A spectrophotometer turns its grating with a motor, a lead screw and a nut that pushes an arm. One frame, 3,000 a year, holds this drive under the optical bench. Positions in mm toward the motor (x), back (y) and up (z), from the point of the screw's axis straight behind the grating's axis:

- Bench: M3 bosses, faces at z 32, at (-8, -9), (24, -9) and (8, 10).
- Motor: NEMA 11, M2.5 threads on a 23 mm square, pilot 22 mm wide and 1.8 mm high.
- Guide rod: 4 mm, parallel to the screw at z 19, fixed.
- Nut: 16 mm long. It must be stopped at x -18.9 and x 34.6, against 60 N from the motor.
- Home switch: at the end away from the motor, z -13.5, two M3 screws 19 mm apart.
- Arm: comes in from the front; its tip sweeps a radius of 55 mm about the grating's axis, which is at y -62.4.
- Housing floor: z -24.

Motor, rod, switch and both stops sit on two parallel faces, so the frame is a U of 2 mm steel, laser cut, bent twice and zinc plated. It hangs by its back from the three bosses.

The sides stand 53.4 mm apart and are themselves the stops. If the motor drives the nut into the far side, 60 N acts 31 mm below the middle of the back: 1,860 Nmm on the 28.6 x 2 mm left beside a screw hole gives 98 MPa, below the 140 MPa where this steel may start to yield. The motor's pilot stays 0.2 mm below the inner face, so the nut meets flat plate.

The frame is 32 mm wide. Its front corner by the motor is then 57.9 mm from the grating's axis, almost 3 mm clear of the arm's tip.

The two rod holes are reamed in line after bending, since any error of the bends would tilt the rod. One is 3.97 mm and grips it; the other is 4.02 mm and lets it slide in.

CAD program (FreeCAD, mm):

```python
"""Drive frame. The brief's datum lies at x -72, y 230, z 30 here; the axes run the same way."""

from math import radians, sin, tan

import FreeCAD as App
import Part
from FreeCAD import Vector


def slope(angle):
    return tan(radians(angle))


HALF_ANGLE = 24
EXIT_X = -100
ENTRY_X = -44
MIRROR_Y = 230.5
GRATING_AT = ((EXIT_X + ENTRY_X) / 2, MIRROR_Y - (ENTRY_X - EXIT_X) / 2 / slope(HALF_ANGLE))
ARM = 50
THETA_RANGE = (-1, 47)
SCREW_Y = 230
SCREW_Z = 30
ROD_RISE = 19
ROD_D = 4
SLIDER_T = 16
FRAME_T, FRAME_W, FRAME_Z, MOTOR_PITCH, SENSOR_DROP, SENSOR_PITCH = 2, 32, (12, 62), 23, 13.5, 19
FRAME_SCREWS = [(-80, 221), (-48, 221), (-64, 240)]


def push_face(theta):
    return GRATING_AT[0] + ARM * sin(radians(theta)) - ROD_D / 2


FRAME_X = (push_face(THETA_RANGE[0]) - SLIDER_T, push_face(THETA_RANGE[1]))


def block(x_min, x_max, z_min, z_max, radius):
    """A block as wide as the frame, with its two top edges along y rounded."""
    box = Part.makeBox(x_max - x_min, FRAME_W, z_max - z_min, Vector(x_min, SCREW_Y - FRAME_W / 2, z_min))
    edges = [e for e in box.Edges
             if abs(e.CenterOfMass.z - z_max) < 0.01 and abs(e.CenterOfMass.y - SCREW_Y) < 0.01]
    return box.makeFillet(radius, edges)


PRESS = 0.03
FRAME_HOLES = [(0, y, -SENSOR_DROP, 3.4) for y in (-SENSOR_PITCH / 2, SENSOR_PITCH / 2)] \
    + [(0, 0, ROD_RISE, ROD_D + 0.02), (1, 0, ROD_RISE, ROD_D - PRESS)] \
    + [(1, 0, 0, 22.2)] + [(1, y * MOTOR_PITCH / 2, z * MOTOR_PITCH / 2, 2.9) for y in (-1, 1) for z in (-1, 1)]

(x0, x1), (z0, z1), t = FRAME_X, FRAME_Z, FRAME_T
frame = block(x0 - t, x1 + t, z0, z1, 2 * t).cut(block(x0, x1, z0, z1 - t, t))

holes = [Part.makeCylinder(3.4 / 2, t, Vector(x, y, z1 - t)) for x, y in FRAME_SCREWS]
for side, y, z, d in FRAME_HOLES:
    start = Vector(FRAME_X[side] - t, SCREW_Y + y, SCREW_Z + z)
    holes.append(Part.makeCylinder(d / 2, 2 * t, start, Vector(1, 0, 0)))

result = frame.cut(holes)
Part.show(result)
```
